This piece closes the top of a robot's pedestal and carries the robot's foot. Below it stands a square column, 250 mm outside with an 8 mm wall and 20 mm corners, to which it is joined for good. Take the column's axis as datum, x and y square to its sides.

The foot is held by three M12 screws at (−139.8, −24.7), (48.6, 133.4) and (91.3, −108.8). They reach 15.5 mm below the foot's face. Two 8 mm dowels at (−20.7, 117.2) and (20.7, −117.2) locate it and go 10 mm deep. The foot needs a flat seat.

The arm can tip the foot with 750 N m, which puts 3.5 kN on one screw. The hall is hosed down. We build 800 a year.

Two of the three screws fall outside a plain square that suits the column, so I keep a 266 mm square, 8 mm proud of the column all round for the weld, and add a round ear of 26 mm radius at each of those two. A square big enough for all three would be heavier and stick out everywhere.

The plate is S235, cut from 20 mm stock and 18 mm thick, as modelled, once its seat is milled: the screws get their 15.5 mm of thread without coming through. At the ear the 3.5 kN acts 15 mm outside the column, so the stress is 3,500 × 15 / (52 × 18² / 6) = 19 MPa.

A laser cuts only the outline. Welding pulls the plate out of flat, so the seat, the M12 threads and the reamed dowel holes are machined once the pedestal is welded, and paint follows with those faces masked. One M12 hole passes 2.4 mm from the column's face, so the drill may cut the toe of the weld there.

The model, in build123d:

```python
"""Top plate."""

import math
from typing import NamedTuple
from build123d import *

POSE = {1: -110, 2: 43, 3: 47, 4: 70, 5: -20, 6: 0}
PITCH = {3: 0.5, 4: 0.7, 5: 0.8, 6: 1, 8: 1.25, 10: 1.5, 12: 1.75}
PEDESTAL_TURN = 10
TOP_THICK = 18
COLUMN = 250
COLUMN_RADIUS = 20
TOP_PLATE = 266
TOP_EAR = 26
BASE_TURN = -90 - POSE[1]
FOOT_CIRCLE = 284
FOOT_ANGLES = (180, 60, 300)
FOOT_DOWEL = (8, 20)
FOOT_DOWELS = (238, (90, 270))


class Holes(NamedTuple):
    """Like holes, drilled into a face against its normal."""
    at: Plane
    points: list
    d: float
    depth: float
    kind: str = "through"  # through, blind, tapped, tapped through, reamed, reamed through, flat
    sink: tuple = ()  # (diameter, depth) of a counterbore, or (diameter,) of a countersink

    @property
    def drilled(self):
        """Diameter and depth of the drilled hole."""
        if "tapped" in self.kind:
            return round(self.d - PITCH[self.d] + 0.001, 1), self.depth + (0 if "through" in self.kind else 2.5 * PITCH[self.d])
        if "reamed" in self.kind:
            return round(self.d - (0.2 if self.d < 13 else 0.5), 1), self.depth + (0 if "through" in self.kind else 1)
        return self.d, self.depth


def polar(radius, angle):
    return radius * math.cos(math.radians(angle)), radius * math.sin(math.radians(angle))


def circle_of(diameter, angles):
    return [polar(diameter / 2, a) for a in angles]


def top(z):
    return Plane.XY.offset(z)


def chamfered(profile):
    """The corners of a half section; a third number on a corner is its chamfer."""
    points = []
    for k, corner in enumerate(profile):
        if len(corner) == 2:
            points.append(corner)
            continue
        for other in (profile[k - 1], profile[(k + 1) % len(profile)]):
            share = corner[2] / math.dist(corner[:2], other[:2])
            points.append((corner[0] + (other[0] - corner[0]) * share, corner[1] + (other[1] - corner[1]) * share))
    return points


def spun(profile):
    """A solid of revolution about z from corners (radius, z)."""
    return Solid.revolve(Face(Wire.make_polygon([(r, 0, z) for r, z in chamfered(profile)])), 360, Axis.Z)


def drill(*patterns):
    """Cuts hole patterns into the part that is being built."""
    cutters = []
    for h in patterns:
        d, depth = h.drilled
        if "through" in h.kind or h.kind == "flat":
            end = h.depth + 0.5 * ("through" in h.kind)
            section_ = [(0, -end), (h.d / 2, -end)]
        else:
            section_ = [(0, -depth - d / 2 * math.tan(math.radians(20))), (d / 2, -depth)] + ([(d / 2, -h.depth), (h.d / 2, -h.depth)] if d < h.d else [])
        if len(h.sink) == 2:
            section_ += [(h.d / 2, -h.sink[1]), (h.sink[0] / 2, -h.sink[1])]
        elif h.sink:
            section_ += [(h.d / 2, (h.d - h.sink[0]) / 2)]
        cutter = spun(section_ + [((h.sink or (h.d,))[0] / 2, 0), (0, 0)])
        cutters += [h.at.location * Pos(x, y) * cutter for x, y in h.points]
    if cutters:
        add(cutters, mode=Mode.SUBTRACT)


TOP_PLATE_HOLES = Holes(top(TOP_THICK), circle_of(FOOT_CIRCLE, [a + BASE_TURN - PEDESTAL_TURN for a in FOOT_ANGLES]), 12, TOP_THICK, "tapped through")
TOP_PLATE_DOWELS = Holes(top(TOP_THICK), circle_of(FOOT_DOWELS[0], [a + BASE_TURN - PEDESTAL_TURN for a in FOOT_DOWELS[1]]), FOOT_DOWEL[0], FOOT_DOWEL[1] / 2, "reamed")

with BuildPart() as plate:
    with BuildSketch() as outline:
        RectangleRounded(TOP_PLATE, TOP_PLATE, COLUMN_RADIUS + (TOP_PLATE - COLUMN) / 2)
        with Locations(*TOP_PLATE_HOLES.points[:2]):
            Circle(TOP_EAR)
        fillet([v for v in outline.vertices() if any(abs(math.dist((v.X, v.Y), p) - TOP_EAR) < 0.01 for p in TOP_PLATE_HOLES.points[:2])], 12)
    extrude(amount=TOP_THICK)
    drill(TOP_PLATE_HOLES, TOP_PLATE_DOWELS)

result = plate.part
```
